Two cable bundles arch up to a welding robot's elbow and must be held there side by side, turned outward from the arm.

Datum: middle fixing screw, on the elbow's flat side; x forward, y outward, z up.
- Fixing: three M6 screws at x = 0, z = −16, 0 and 16.
- Strap seats: on a face turned 42° outward from the side, running rearward. Centres at (−116, 95, −93) and (−58, 43, −11).
- Each strap has two M6 screws 96 apart, their line tipped 6° rearward from the vertical. It is 62 wide along the bundle and 114 long across it.
- Each bundle arrives in a loose 61 mm jacket, which ends just behind its strap. Inside the strap, a rubber insert squeezed to 66 mm grips the cables.
- Cable pull: 200 N, while the elbow swings.
- Output: 400 a year.

Both seats lie in one plane, 42° from the mounting face, so one bend does the job: a short foot under the three screws and a long wing that carries the straps. It is laser-cut from 6 mm S235, bent, tapped M6 in a jig and painted. The thickness gives the strap screws a full diameter of thread.

The bundles lie 73 mm apart, but a strap is 114 mm long, so two straps one above the other would overlap. They are staggered instead by 86 mm along the bundles, which leaves 24 mm between their 62 mm widths.

The wing is 170 mm long. Its lower corner beside the foot is cut away, so 118 mm of height remains at the bend, and a leg 66 mm wide reaches down to the lower strap. A 200 N pull at that strap, 134 mm from the bend, gives 27 N m and about 38 MPa there.

CAD program (CadQuery, mm):

```python
"""Strap plate. The brief's datum, the middle fixing screw on the mounting face, is at (134, 87, 195) here; the axes point the same ways."""

import math
import cadquery as cq

BRACKET = 6  # sheet that is tapped M6
CLEAR = {3: 3.4, 4: 4.5, 5: 5.5, 6: 6.6, 8: 9, 10: 11, 12: 13.5, 16: 17.5, 20: 22}


def polar(radius, degrees, centre=(0, 0)):
    return centre[0] + radius * math.cos(math.radians(degrees)), centre[1] + radius * math.sin(math.radians(degrees))


STRAP_FOOT = 48
HOOD_SIDE_Y = 87
STRAP_PLATE_SCREWS = [(134, 179), (134, 195), (134, 211)]
ELBOW_STRAPS, ELBOW_STRAP_DIP = [(-134, 102), (-56, 184)], 6
STRAP_PLATE_KNEE, STRAP_PLATE_YAW, STRAP_PLATE_RELIEF = (116, HOOD_SIDE_Y + 3), 42, (104, 124)
STRAP_PLATE_START, STRAP_PLATE_END = 44, 242
STRAP_PLATE_RADIUS = 5  # inside the bend
ELBOW_STRAP_SCREWS = [polar(STRAP_FOOT, a + ELBOW_STRAP_DIP, at) for at in ELBOW_STRAPS for a in (90, 270)]

# The folded sheet
tip = polar(170, 180 - STRAP_PLATE_YAW, STRAP_PLATE_KNEE)
mitre = BRACKET / 2 / math.cos(math.radians(STRAP_PLATE_YAW / 2))
inner_knee = polar(mitre, 90 - STRAP_PLATE_YAW / 2, STRAP_PLATE_KNEE)
outer_knee = polar(mitre, 270 - STRAP_PLATE_YAW / 2, STRAP_PLATE_KNEE)
middle = (STRAP_PLATE_START + STRAP_PLATE_END) / 2

bracket = (
    cq.Workplane("XY", origin=(0, 0, STRAP_PLATE_START))
    .polyline([
        (144, HOOD_SIDE_Y),
        (144, HOOD_SIDE_Y + BRACKET),
        inner_knee,
        polar(BRACKET / 2, 90 - STRAP_PLATE_YAW, tip),
        polar(BRACKET / 2, 270 - STRAP_PLATE_YAW, tip),
        outer_knee,
    ])
    .close()
    .extrude(STRAP_PLATE_END - STRAP_PLATE_START)
    .edges(cq.selectors.NearestToPointSelector((*inner_knee, middle)))
    .fillet(STRAP_PLATE_RADIUS)
    .edges(cq.selectors.NearestToPointSelector((*outer_knee, middle)))
    .fillet(STRAP_PLATE_RADIUS + BRACKET)
)

# Fixing screws
fixing_holes = (
    cq.Workplane("XZ", origin=(0, HOOD_SIDE_Y + BRACKET, 0))
    .pushPoints(STRAP_PLATE_SCREWS)
    .circle(CLEAR[6] / 2)
    .extrude(BRACKET)
)

# The sloping face that carries the straps: x along the sheet, y up, normal into the sheet
STRAP_FACE = cq.Plane(
    origin=(*polar(BRACKET / 2, 90 - STRAP_PLATE_YAW, STRAP_PLATE_KNEE), 0),
    xDir=(*polar(1, -STRAP_PLATE_YAW), 0),
    normal=(*polar(1, 270 - STRAP_PLATE_YAW), 0),
)
relief = (
    cq.Workplane(STRAP_FACE)
    .center((60 - STRAP_PLATE_RELIEF[0]) / 2, STRAP_PLATE_RELIEF[1] / 2)
    .rect(60 + STRAP_PLATE_RELIEF[0], STRAP_PLATE_RELIEF[1])
    .extrude(40, both=True)
)
strap_holes = cq.Workplane(STRAP_FACE).pushPoints(ELBOW_STRAP_SCREWS).circle(6 / 2).extrude(BRACKET)

result = bracket.cut(fixing_holes).cut(relief).cut(strap_holes)
```
